A notched disc carries M3 screws, hanging by their heads, from a rail to the point where a robot picks them up. A guide on each side of the disc keeps them in their notches.

Positions are from the disc's centre, x sideways and y rearward, heights from the cover they lie on:
- Disc: 25 mm across, top at 2.0 mm. Shanks sit at 11 mm radius in 3.2 mm notches; heads are 5.5 mm wide.
- Pickup point: y 11. No shank may escape there.
- Rail: 8 mm wide, coming from the front and ending at y -12.9.
- Cover threads, M3: x 16 and 24.5 at y -12, x 24.5 at y -1. Their screws have washers 7 mm across. A light sensor stands on the guide, with its M3 screw at x 23 and a 3.2 mm lead sleeve at x 16, both at y 11. Its body starts at x 12 and is 8 mm wide.
- The gap to the disc must be adjustable at assembly.
- Room: x to 36, y from -20 to 22; the cover's rear edge is rounded by 5 mm.
- Kept free of oil. 800 a year, left and right together.

Screws rub along this edge all day without oil, so it is stainless steel 304, which needs no coating that could wear off. The part is flat, laser cut from 1.52 mm sheet and tumbled. Turned over, it fits the other side, so one drawing covers both.

The thickness leaves 0.48 mm under the heads, which pass over the guide while their shanks run against its edge. That edge is an arc of 12.7 mm radius, 0.2 mm from the disc. A 3 mm shank can therefore move out by only 0.2 mm. Its head then sweeps 13.95 mm from the disc's centre. With the sensor's screw at x 23, the sensor's near corner, at x 12 and y 7, stands only 13.89 mm out, and the head catches it by 0.06 mm. The guide's two holes for the sensor therefore lie 1 mm further out, at x 24 and 17. This puts the corner 14.76 mm out and leaves the heads 0.8 mm. The cover's designer is asked to move the sensor's thread and lead hole outward by the same 1 mm, on both sides; only then do the heads clear the sensor. This must be settled before the guide is made: on the cover as it is, the sleeve at x 16 would hold the guide at least 0.1 mm too close to the disc.

Behind the pickup point each guide reaches to 0.2 mm from the middle. The two leave a 0.4 mm slit, far too narrow for a shank. At the front the edge stands back to x 5, 1 mm clear of the rail.

All five holes are 5 mm. Round M3 screws and the 3.2 mm sleeve they let the guide shift 0.9 mm each way, to be set with a feeler gauge.

CAD program (OpenSCAD, mm):

```openscad
// Disc guide. Turned over, it serves the other side; the two meet behind the pickup point and keep the screw in its notch
// The disc's centre lies at x 0, y 159 (DISC_Y); z 0 is the middle of the sheet's thickness

$fn = 96;

SHEET = 1.52;
TOOL_Y = 325;
FEEDER_Y = 155;
FEEDER_LENGTH = 181;
STEP_Y = 137;
STEP_R = 5;
TRACK_HALF = 4;
DISC_R = 12.5;
NOTCH_R = 11;
DISC_GAP = 0.2;
GUIDE_HOLE_D = 5;
DISC_Y = TOOL_Y - FEEDER_Y - NOTCH_R;
GUIDE_HOLES = [[16, 147], [24.5, 147], [24.5, 158]];
EYE_HOLE = [24, 170];  // clear of the heads on the disc, once the cover's thread lies here too
EYE_LEAD = [17, 170];

inner = TRACK_HALF + 1;
outer = 30;
front = STEP_Y + 4;
rear = FEEDER_LENGTH - STEP_R;
corner_r = 1.5;

module outline() {
    hull() {
        for (p = [[inner + corner_r, front + corner_r],
                  [outer - corner_r, front + corner_r],
                  [outer - corner_r, rear - corner_r]])
            translate(p) circle(r = corner_r);
        // square corner at the rear
        translate([inner, rear - 1]) square(1);
    }
    // tongue behind the disc, up to the middle
    translate([DISC_GAP, DISC_Y])
        square([inner + corner_r - DISC_GAP, rear - DISC_Y]);
}

linear_extrude(height = SHEET, center = true)
    difference() {
        outline();
        translate([0, DISC_Y]) circle(r = DISC_R + DISC_GAP);
        for (p = concat(GUIDE_HOLES, [EYE_HOLE, EYE_LEAD]))
            translate(p) circle(d = GUIDE_HOLE_D);
    }
```
